The visible forearm of an arm prosthesis, between a quick-disconnect wrist and the wearer's socket. Sizes in mm; z = 0 is the hand's mounting face, minus toward the elbow; y points out of the back.
- Wrist end at z -1.2. A ring 44 across and 23 long is bonded in, flush with that end.
- Battery 36 x 18.5 x 70, centred at (1, 0, -76), wrapped in 4 mm foam bands at z -48 and -92, with 3.6 mm foam at its wrist end. It enters from the elbow.
- Charging port: rounded 16 x 30 flange seated at (3, 32.5, -128), body 12 x 26 behind it.
- Inner socket: rim 71.4 across, centred on x = 3, from z -188 to the elbow. Its brim bears on the shell's end at z -210, scooped to about -190 on the palm side. Four 2.2 mm screws at z -146, on the diagonals.
- Push 500 N, pull 153 N along z; -5 to +45 °C.
- Looks matter; 200 a year.

The shell has to look like an arm outside and hold four different things inside. Powder-printed PA12 makes both in one piece without a mould, which suits 200 a year, and is then painted.

The skin swells from 47.6 mm at the wrist to 76 mm at the elbow, with a 2.2 mm wall. That leaves a 71.6 mm opening for the socket's rim.

The ring sits in a 44.2 mm bore, which leaves 1.7 mm of wall at the wrist end and steps down to 40 mm at its foot. The 500 N push lands on this step: 500 N on about 260 mm² is 1.9 MPa, so the bond does not carry it alone.

Two pairs of ribs hold the battery. They leave 3.3 mm a side for 4 mm of foam, so the foam is squeezed by 0.7 mm. Ramped mouths let the pack slide in from the elbow, and a ledge stops it at the wrist end. The port gets a local pad with a recess, and the four screw heads get 5 mm seats.

The port's seat is flat at y 32.5, but the skin drops to y 31.3 under the rounded corners of the flange's wrist end. On a pad built only inward, the flange would hang clear of the shell from about z -126 to -113, by up to 1.2 mm. So the 20 x 34 pad also rises outside the skin, to y 33, and slopes down into it. That makes the seat whole, with a lip of at least 0.5 mm all round the flange.

The part in build123d (millimetres):

```python
"""Forearm shell."""

import math
from bisect import bisect
from functools import cache
from itertools import accumulate
from build123d import *

FOREARM_WALL, FOREARM_END, FOREARM_X = 2.2, -212, 3
FOREARM = [
    (FOREARM_END, -35, 41, -38, 38), (-188, -35, 41, -38, 38), (-150, -33, 40, -36, 36), (-112, -28.5, 35, -31.5, 31.5),
    (-86, -26.5, 31, -28.5, 28.5), (-57, -25.3, 28, -26.3, 26.3), (-30, -24.4, 25.8, -25, 25), (-1.2, -23.8, 23.8, -23.8, 23.8),
]
INSERT_L = 18
RING_D = 44
RING_TOP = -1.2
RING_LIP = (23, 5)
SOCKET_SCREW_Z = -146
SOCKET_SCREW_R = 35.3
BATTERY, BATTERY_X, BATTERY_Z, PORT_Z, PORT_SIZE, PORT_Y = (36, 18.5, 70), 1, -76, -128, (16, 30), 32.5
BANDS, BAND_W, BAND_T, CRADLE_ROOM, CRADLE_LEAD, END_PAD, END_ROOM = (-48, -92), 10, 4, 3.3, 4, (14, 7, 3.6), 2.5
TOP = (Align.CENTER, Align.CENTER, Align.MAX)
CUT = Mode.SUBTRACT


def polar(r, angle):
    return r * math.cos(math.radians(angle)), r * math.sin(math.radians(angle))


def point(frame, *p):
    return (frame * Pos(*p)).position


def way(frame, *v):
    return point(frame, *v) - frame.position


def front(y):
    """The plane at y, seen from the palm: its x and y are the hand's x and z, and it faces -y."""
    return Plane.XZ.offset(-y)


def bore(at, along, d, depth, tip=False, sink=0):
    """Drills the part being built: flat or with the drill's point, plain or countersunk to a diameter."""
    plane = Plane(origin=at, z_dir=along)
    add(Solid.make_cylinder(d / 2, depth, plane), mode=CUT)
    if tip:
        add(Solid.make_cone(d / 2, 0, 0.3 * d, plane.offset(depth)), mode=CUT)
    if sink:
        add(Solid.make_cone(sink / 2, 0, sink / 2, plane), mode=CUT)


def outline(*corners):
    """A face through corners (x, y) or (x, y, radius)."""
    if sum(a[0] * b[1] - a[1] * b[0] for a, b in zip(corners, corners[1:] + corners[:1])) < 0:
        corners = corners[::-1]
    face = Face(Wire.make_polygon([c[:2] for c in corners]))
    for c in corners:
        if len(c) > 2:
            face = face.fillet_2d(c[2], [face.vertices().sort_by_distance((*c[:2], 0))[0]])
    return face


def section(plane, x0, x1, y0, y1, n_palm, n_back, mid, lean, count):
    """The points of a closed outline on the plane; n: 2 an ellipse, 6 nearly square."""
    points = []
    for side, high, n, tilt in ((1, y1 - mid, n_back, 0), (-1, y0 - mid, n_palm, lean)):
        fine = []
        for k in range(401):
            c, s = polar(1, k * 180 / 400)
            rise = abs(s) ** (2 / n) if 0 < k < 400 else 0
            fine.append(Vector((x0 + x1) / 2 + side * ((x1 - x0) / 2 - tilt * rise**2) * math.copysign(abs(c) ** (2 / n), c), mid + high * rise))
        run = [0, *accumulate((b - a).length for a, b in zip(fine, fine[1:]))]
        for k in range(count):
            s = run[-1] * k / count
            i = bisect(run, s) - 1
            points.append(plane.from_local_coords(fine[i] + (fine[i + 1] - fine[i]) * ((s - run[i]) / (run[i + 1] - run[i]))))
    start = count // 2 - 1
    return points[start:] + points[:start]


def hoop(points):
    return Wire([Edge.make_spline(points, periodic=True, parameters=list(range(len(points) + 1)))])


def even(rows, count):
    """Rows at even steps, on curves that pass through the given ones and never overshoot them."""
    steps = [math.hypot(b[0] - a[0], max(abs(v - u) for u, v in zip(a[1:5], b[1:5]))) for a, b in zip(rows, rows[1:])]
    rates = [[(v - u) / h for u, v in zip(a, b)] for a, b, h in zip(rows, rows[1:], steps)]
    slopes = [rates[0], *([2 * p * q / (p + q) if p * q > 0 else 0 for p, q in zip(a, b)] for a, b in zip(rates, rates[1:])), rates[-1]]
    out = []
    for i in range(count):
        s, k = i * sum(steps) / (count - 1), 0
        while k < len(steps) - 1 and s > steps[k]:
            s, k = s - steps[k], k + 1
        t, h = s / steps[k], steps[k]
        out.append([(1 + 2 * t) * (1 - t) ** 2 * a + t * (1 - t) ** 2 * h * p + t * t * (3 - 2 * t) * b + t * t * (t - 1) * h * q for a, b, p, q in zip(rows[k], rows[k + 1], slopes[k], slopes[k + 1])])
    return out


def skin(rows, wall=0.0, count=12, steps=16):
    """A smooth solid along z through rows; with wall, the room inside it."""
    rows, wires = even(rows, steps), []
    for k, r in enumerate(rows):
        a, b = rows[max(k - 1, 0)], rows[min(k + 1, steps - 1)]
        box = [r[i] + wall * math.hypot(1, (b[i] - a[i]) / (b[0] - a[0])) * (1 if i % 2 else -1) for i in range(1, 5)]
        wires.append(hoop(section(Plane.XY.offset(r[0]), *box, *r[5:], count)))
    return Solid.make_loft(wires)


@cache
def forearm_skin(wall=0.0):
    return skin([(*row, 2, 2, 0, 0) for row in FOREARM], wall, count=8)


def socket_screws():
    """On the forearm's skin, with z pointing outward."""
    return [Pos(FOREARM_X, 0, SOCKET_SCREW_Z) * Rot(0, 0, angle) * Pos(SOCKET_SCREW_R, 0, 0) * Rot(0, 90, 0) for angle in (45, 135, 225, 315)]


def brim(drop=0.0, *wing):
    """All beyond the trim line at the elbow, which is scooped on the palm side."""
    z = FOREARM_END + 2 - drop
    return outline((-45, z + 24), (-28, z + 20, 14), (-16, z, 14), *wing, (45, z), (45, z - 30), (-45, z - 30))


def battery_cradle():
    """Two pairs of ribs with ramped mouths, and a ledge at the wrist end; the leads pass between them. They touch only foam:
    the pack has 3.3 mm of room a side, and a swelling of 10% takes 0.9 of it."""
    w, d, h = BATTERY
    ledge = BATTERY_Z + h / 2 + END_ROOM
    with BuildPart() as cradle:
        for band, top in zip(BANDS, (ledge + 2.5, BANDS[1] + BAND_W / 2)):
            mouth = Plane(origin=(BATTERY_X, 0, band - BAND_W / 2 - CRADLE_LEAD))
            with BuildSketch(mouth):
                Rectangle(70, d + 2 * CRADLE_ROOM + 5)
                Rectangle(w - 2 * END_PAD[1], 40, mode=CUT)
            extrude(amount=top - mouth.origin.Z)
            for room, height, taper in ((CRADLE_ROOM, ledge - mouth.origin.Z, 0), (BAND_T + 0.4, CRADLE_LEAD, 20)):
                with BuildSketch(mouth):
                    add(battery_outline(room))
                extrude(amount=height, taper=taper, mode=CUT)
    return cradle.part


def battery_outline(grow=0.0):
    with BuildSketch() as sketch:
        RectangleRounded(BATTERY[0] + 2 * grow, BATTERY[1] + 2 * grow, 3 + grow)
    return sketch.face()


seat = INSERT_L + RING_LIP[1] - RING_TOP
with BuildPart() as room:  # ring seat, battery cradle and port pad
    add(forearm_skin(FOREARM_WALL))
    Box(60, 60, seat + 3.3, align=TOP, mode=CUT)
    add(battery_cradle(), mode=CUT)
    with BuildSketch(front(PORT_Y - 4)):
        with Locations((FOREARM_X, PORT_Z)):
            SlotOverall(PORT_SIZE[1] + 4, PORT_SIZE[0] + 4, rotation=90)
    extrude(amount=-10, mode=CUT)
with BuildPart() as shell:
    add(forearm_skin())
    for y, more in ((PORT_Y + 0.5, 4), (PORT_Y - 4, 12)):  # the port pad outside the skin: a lip round the flange, and sides that slope into the skin
        with BuildSketch(front(y)):
            with Locations((FOREARM_X, PORT_Z)):
                SlotOverall(PORT_SIZE[1] + more, PORT_SIZE[0] + more, rotation=90)
    loft(ruled=True)
    add(room.part, mode=CUT)
    bore((0, 0, 0), (0, 0, -1), RING_D + 0.2, seat)
    bore((0, 0, 0), (0, 0, -1), RING_D - 4, seat + 5)
    for y, less in ((PORT_Y, -0.4), (PORT_Y - 6, 3.7)):
        with BuildSketch(front(y)):
            with Locations((FOREARM_X, PORT_Z)):
                SlotOverall(PORT_SIZE[1] - less, PORT_SIZE[0] - less, rotation=90)
        extrude(amount=-10, mode=CUT)
    with BuildSketch(Plane.YZ):
        add(brim())
    extrude(amount=50, both=True, mode=CUT)
    for frame in socket_screws():
        bore(frame.position, way(frame, 0, 0, -1), 2.5, 4)
        bore(frame.position, way(frame, 0, 0, 1), 5, 2)

result = shell.part
```
